Wires cross a robot joint through this part, which turns with the joint's output and keeps them off the motor shaft round it, bore 16 mm, spinning at 2,250 rpm. From the output face backward it passes the output bearing's ring, bore 14 mm, to 16 mm; eight screw heads, 8.5 mm across on a 24 mm circle, from 17 to 22; a rubber shaft seal for 15 mm that spins with the motor, at 31.6 to 34.6; a ball bearing, 15 x 21 x 4, at 84.4 to 88.4; an encoder ring, bore 14 mm, at 88.9 to 90.8, which must follow the output within 1.8°; and a circuit board with a 15.2 mm hole, whose rear face is at 94.7. Both ends take grommets made for a 12 mm bore, grease reaches the seal, and the yearly need is 6,000.

Between a 12 mm bore for the grommets and a 16 mm shaft there is room for a tube with 1.5 mm walls and little else. Its only loads are the drag of a seal and a bearing.

The seal's lip rubs at π x 0.015 x 37.5 = 1.8 m/s, so it needs a smooth, hard track that doesn't rust. I turn the tube from stainless 420, have it hardened to about 50 HRC, and grind one long track of 15.01 mm, which serves both seal and ball bearing and clears the shaft by 0.5 mm. The usual 304 would be too soft: it has about 85 HRB and can't be hardened by heat, while a lip seal wants at least 30 HRC and as a rule 45, so the lip would wear a groove and let grease through to the motor. Hardening warps so thin a tube a little, so both ends are ground after it too.

The front end is 14.02 mm and is pressed 16 mm deep into the output bearing's ring. This makes the tube follow the output, and the encoder ring, pressed on the rear end, with it.

Between the screw heads only 15.5 mm is free. The tube slims there to a collar of 14.7 mm, which still stops against the bearing's ring and sets the depth. The rear end is thinner than the track, so seal and bearing slip over it, and it stands 1 mm out of the board.

The model, in CadQuery:

```python
"""Large cable tube, of stainless 420: turned, hardened to about 50 HRC, then ground on its seats."""

import cadquery as cq

PILOT = 1
SHIELD = 4
BOARD_T = 1.6
TIGHT = 0.02
K5 = 0.01
CUP_SPIGOT = 3
TUBE_COLLAR = 0.7

cup_m, cup_floor = 5, 4
ring, cup = 13, 28.8
tube_d, tube_ball = 14, (15, 21, 4)
stack, turns = 12, 3.5
ball = (20, 27, 4)
brake_l, standoff = 12, 19

# the heights of the drive's faces from the output back
spline_back = -ring - cup
wall_back = spline_back - 2.2 - ball[2]
stack_front = wall_back - 1 - turns
stack_back = stack_front - stack
case_back = stack_back - turns - 1.1 - PILOT
shield_back = case_back - SHIELD
brake_back = shield_back - brake_l
shaft_back = brake_back + 2.2
tube_ball_front = shaft_back - 0.5
tube_step = tube_ball_front - tube_ball[2] - 0.5
board_z = shield_back - standoff
tube_back = board_z - BOARD_T - 1

# ground seats: output encoder ring, the track of rear bearing and shaft seal, output bearing
end = tube_d + TIGHT
track = tube_ball[0] + K5
heads = -ring - cup_floor - cup_m - 1
stop = -ring - CUP_SPIGOT

# A slim collar passes between the heads of the flexspline's screws, and stops on the output bearing.
collar = tube_d + TUBE_COLLAR
bore = tube_d - 2

tube = (
    cq.Workplane("XZ")
    .polyline([
        (bore / 2, tube_back),
        (end / 2, tube_back),
        (end / 2, tube_step),
        (track / 2, tube_step),
        (track / 2, heads),
        (collar / 2, heads),
        (collar / 2, stop),
        (end / 2, stop),
        (end / 2, 0),
        (bore / 2, 0),
    ])
    .close()
    .revolve(360, (0, 0, 0), (0, 1, 0))
)

# chamfers: both ends of the bore, both ends of the outside, the rear of the track
tube = tube.faces("<Z or >Z").edges(cq.selectors.RadiusNthSelector(0)).chamfer(0.2)
tube = tube.faces("<Z or >Z").edges(cq.selectors.RadiusNthSelector(-1)).chamfer(0.3)
tube = tube.edges(cq.selectors.RadiusNthSelector(-1)).edges("<Z").chamfer(0.2)

result = tube
```
